An arm on a moving ram carries two setting screws that work limit switches. Datum: the lower fixing screw, up positive; distances out are from the ram's axis.
- Ram: flat seat at 24 mm out, two M4 threads at 0 and 9.5 mm up; it moves 13 mm down.
- Housing: a slot at least 19 mm wide, from 24.5 mm below to 60.5 mm above, in a wall whose face is 35 mm out. The arm also keeps the ram from turning in it.
- Setting screws: M6, 53.5 mm out and 9 mm to each side. One faces down at 28.5 mm up, the other faces up at 45 mm; heads are 4 mm thick, and each needs 2.5 mm of adjustment.
- Load: 100 N at a screw if a switch is driven to its end.
- Coolant mist; 4,000 a year.

The two screw heads and their adjustment leave a band from 35 to 38.5 mm up for whatever carries them. A shelf of 2.5 mm sheet at 36 mm fits there.

A single strip does the rest: laser cut from S355, bent three times with one 2.5 mm radius, tapped and nickel plated. It lies on the ram's seat, steps out through the slot at 20 mm up, rises 2.5 mm clear of the wall's face and bends out into the shelf.

The strip is 16 mm wide, so it has about 1.6 mm each side in the slot: free to slide, yet the ram can't turn far. The shelf widens to 32 mm for the two M6 threads.

100 N acts 28 mm from the strip. Even across the upper screw hole, where 11.5 mm of width remain, that bends it to 236 MPa, against a yield of 355.

CAD program (OpenSCAD, mm):

```openscad
/* Striker. Origin at the lower fixing screw, on the ram's seat, FLAT_Y out from the ram's axis; outward is -y, up is +z. */

$fn = 96;

SWITCH_Y = 43;
FLAT_Y = 24;
STRIKER_SCREWS = [99.5, 109];
SHEET = 2.5;
BEND_R = 2.5;
TAIL_W = 16;
TAIL_END = 6.5;
STEP_Z = 20;
STEP_OUT = 13.5;
SHELF_Z = 36;
SHELF_W = 32;
SHELF_OUT = 37;
SHELF_D = 15;
DOG_X = 9;
DOG_THREAD = 6;
SWITCH_W = 21;
DOG_Y = SWITCH_Y + SWITCH_W / 2;

SCREW_HOLE = 4.5;
SHELF_R = 3;
t = SHEET / 2;
r = BEND_R + t;  // bend radius at the middle of the sheet
eps = 0.01;

function arc(c, radius, from, to, n = $fn / 4) =
    [for (i = [0:n]) let (a = from + (to - from) * i / n) c + radius * [cos(a), sin(a)]];

// One face of the bent sheet, as (y, z) points at distance d from its middle
function face(d) = concat(
    [[-t + d, 0]],
    arc([-t - r, STEP_Z + t - r], r + d, 0, 90),
    arc([-STEP_OUT - t + r, STEP_Z + t + r], r - d, 270, 180),
    arc([-STEP_OUT - t - r, SHELF_Z + t - r], r + d, 0, 90),
    [[-SHELF_OUT + 1, SHELF_Z + t + d]]
);

function reversed(points) = [for (i = [len(points) - 1:-1:0]) points[i]];

module strip() {
    rotate([90, 0, 90])
        linear_extrude(TAIL_W, center = true)
            polygon(concat(face(t), reversed(face(-t))));
}

module tail() {
    translate([0, 0, TAIL_W / 2 - TAIL_END])
        rotate([90, 0, 0])
            cylinder(d = TAIL_W, h = SHEET);
}

module shelf() {
    translate([0, SHELF_D / 2 - SHELF_OUT, SHELF_Z])
        linear_extrude(SHEET)
            offset(r = SHELF_R)
                square([SHELF_W - 2 * SHELF_R, SHELF_D - 2 * SHELF_R], center = true);
}

difference() {
    union() {
        strip();
        tail();
        shelf();
    }

    for (z = STRIKER_SCREWS)
        translate([0, eps, z - STRIKER_SCREWS[0]])
            rotate([90, 0, 0])
                cylinder(d = SCREW_HOLE, h = SHEET + 2 * eps);

    // tapped; the lock nuts take 2 N m
    for (s = [-1, 1])
        translate([s * DOG_X, FLAT_Y - DOG_Y, SHELF_Z - eps])
            cylinder(d = DOG_THREAD, h = SHEET + 2 * eps);
}
```
